Two leaf chains lift a forklift's carriage, and each needs an anchorage on the back of the 20 mm steel carriage plate. The chain's M12 anchor bolt stands upright, 25 mm behind the plate, with a nut above and one below to set its length. Each chain pulls up with 6.6 kN at full load; if its neighbour goes slack it must hold 13.1 kN. On its way up the part passes a fixed round collar of 80 mm, whose axis lies 40 mm behind the bolt's and 48 mm to one side. Midway between the chains the plate has an opening 116 mm wide, whose top edge lies 1 mm below the part. 600 a year.

The worst case is one chain carrying everything: 13.1 kN at 25 mm from the plate, or 328 N m at the weld. A flat bracket 48 mm wide and 25 thick has a section modulus of 5,000 mm³ there, which gives 66 MPa. That needs no gusset, so the lug is a single piece of 25 mm S355, plasma-cut, bevelled and welded to the plate.

The weld works hardest at the bottom: the chain pulls the lug's lower edge away from the plate, and along 34 of that edge's 48 mm the plate ends 1 mm below it, which leaves no room for a fillet. So the lower edge that meets the plate has a 45° bevel of 10 mm, which is filled with weld: 328 N m over a lever of 20 mm is 16.4 kN, or 34 MPa on 480 mm².

Away from the plate the moment falls, so the sides taper to 24 mm at the end, with corners of radius 12. The taper is also what gets it past the collar, with 6 mm to spare; a straight 48 mm bracket would hit it. The shape is symmetrical, so the same lug fits left and right, always with its bevel down.

A drilled 13.5 mm hole gives the M12 bolt room to find the chain's line. Paint goes on after welding.

The model, in build123d:

```python
"""Chain lug."""

from build123d import *

UP = (0, 0, 1)
FORE = (1, 0, 0)
LEFT = (0, 1, 0)
CLEAR = {3: 3.4, 4: 4.5, 5: 5.5, 6: 6.6, 8: 9, 10: 11, 12: 13.5}  # ISO 273, medium
CARRIAGE_X = (120, 140)
RAM_X = 205
SEAT_T = 25
SHEAVE_R = 40
WELD_BEVEL = 10  # on the lower edge at the plate, where no fillet fits; filled with weld


def level(z):
    return Plane.XY.offset(z)


def seat(x, y, z, way=UP):
    """A place whose z axis points the given way."""
    return Plane((x, y, z), x_dir=LEFT if abs(way[0]) == 1 else FORE if way[0] == 0 else None, z_dir=way).location


def outline(plane, points):
    """A closed sketch; a corner's third number is its radius."""
    with BuildSketch(plane) as sketch:
        with BuildLine():
            Polyline(*[p[:2] for p in points], close=True)
        make_face()
        for p in points:
            if len(p) > 2 and p[2]:
                fillet(sketch.vertices().sort_by_distance((p[0], p[1], 0))[0], p[2])
    return sketch.sketch


def both_v(points):
    return [*points, *[(p[0], -p[1], *p[2:]) for p in reversed(points)]]


def drill(seats, d, depth):
    """Holes that go in at the seats."""
    with Locations(seats):
        Cylinder(d / 2, depth, align=(Align.CENTER, Align.CENTER, Align.MAX), mode=Mode.SUBTRACT)


with BuildPart() as lug:
    extrude(outline(level(0), both_v([(CARRIAGE_X[1] - RAM_X + SHEAVE_R, 24), (15, 12, 12)])), -SEAT_T)
    chamfer(lug.edges().sort_by_distance((CARRIAGE_X[1] - RAM_X + SHEAVE_R, 0, -SEAT_T))[0], WELD_BEVEL)
    drill(seat(0, 0, 0), CLEAR[12], SEAT_T)

result = lug.part
```
